- Outer side skin of a load-bank cabinet 1,200 mm long and 1,070 mm high. It keeps rain out and carries the door through which the heaters are serviced.
- Datum: the middle of this side, seen from outside.
- Behind it are 30 mm square frame tubes along all four edges. The horizontal ones begin 503 mm below and 503.5 mm above the datum, the right-hand post at 568.5 mm.
- Round the door opening, a folded frame of 1.5 mm sheet is welded to the back of the skin. Its lip lies 24 mm behind the outer face and carries the door's gasket.
- The door leaf is 719 x 994 mm, centred 197.5 mm to the right, and lies flush with the skin. It needs 3 mm of play all round.
- Three hinges on its left have their pins 163.5 mm left of the datum, at heights of 0 and ±368 mm. Each has two M5 screws 18 mm beyond the pin and 36 mm apart.
- The door weighs about 11 kg, with its middle 361 mm from the pins.
- -20 to 50 °C; 200 a year.

What is asked for is a weatherproof skin with a large, flush door in it. It is a flat sheet of S235, 1,200 x 1,070 x 1.5 mm, laser cut, welded to the frame and powder coated with it.

The opening is 725 x 1,000 mm, which gives the leaf its 3 mm gap. Rain that enters the gap is stopped by the gasket on the door frame behind it. Only 35 mm of sheet is left above and below it and 40 mm on the right. These strips can be so narrow because frame tubes lie behind them and do the carrying.

On the hinge side there is no tube behind the screws, and 1.5 mm of sheet holds less than two turns of M5. Six 6.4 mm holes therefore take self-clinching nuts. The load on them is small: with the door open, the outer hinges, 736 mm apart, see 11 x 9.81 x 361 / 736 = 53 N of pull or push.

With no folds, the outline, the opening and the nut holes all come from one laser cut, so the hinges stay true to the opening.

The model, in CadQuery:

```python
"""Front wall."""

import cadquery as cq

SKIN = 1.5
CLINCH = {5: (8.7, 2, 6.4), 6: (11, 4, 8.7), 8: (12.7, 5.5, 10.5)}  # body across, body high, hole
LENGTH, HEIGHT = 1200, 1070
DOOR_GAP = 3
ELEMENT_DOOR, ELEMENT_DOOR_X = (725, 1000), 197.5
HINGE = 60
HINGE_PITCH = 368


def hinge_holes(size, side):
    return [(side * 0.3 * size, way * 0.3 * size) for way in (-1, 1)]


HINGE_LINE = ELEMENT_DOOR_X + (DOOR_GAP - ELEMENT_DOOR[0]) / 2
HINGES = [(HINGE_LINE, j * HINGE_PITCH) for j in (-1, 0, 1)]
JAMB_SCREWS = [(x + dx, y + dy) for x, y in HINGES for dx, dy in hinge_holes(HINGE, -1)]

result = (
    cq.Workplane("XY")
    .rect(LENGTH, HEIGHT)
    .moveTo(ELEMENT_DOOR_X, 0)
    .rect(*ELEMENT_DOOR)
    .pushPoints(JAMB_SCREWS)
    .circle(CLINCH[5][2] / 2)
    .extrude(-SKIN)
)
```
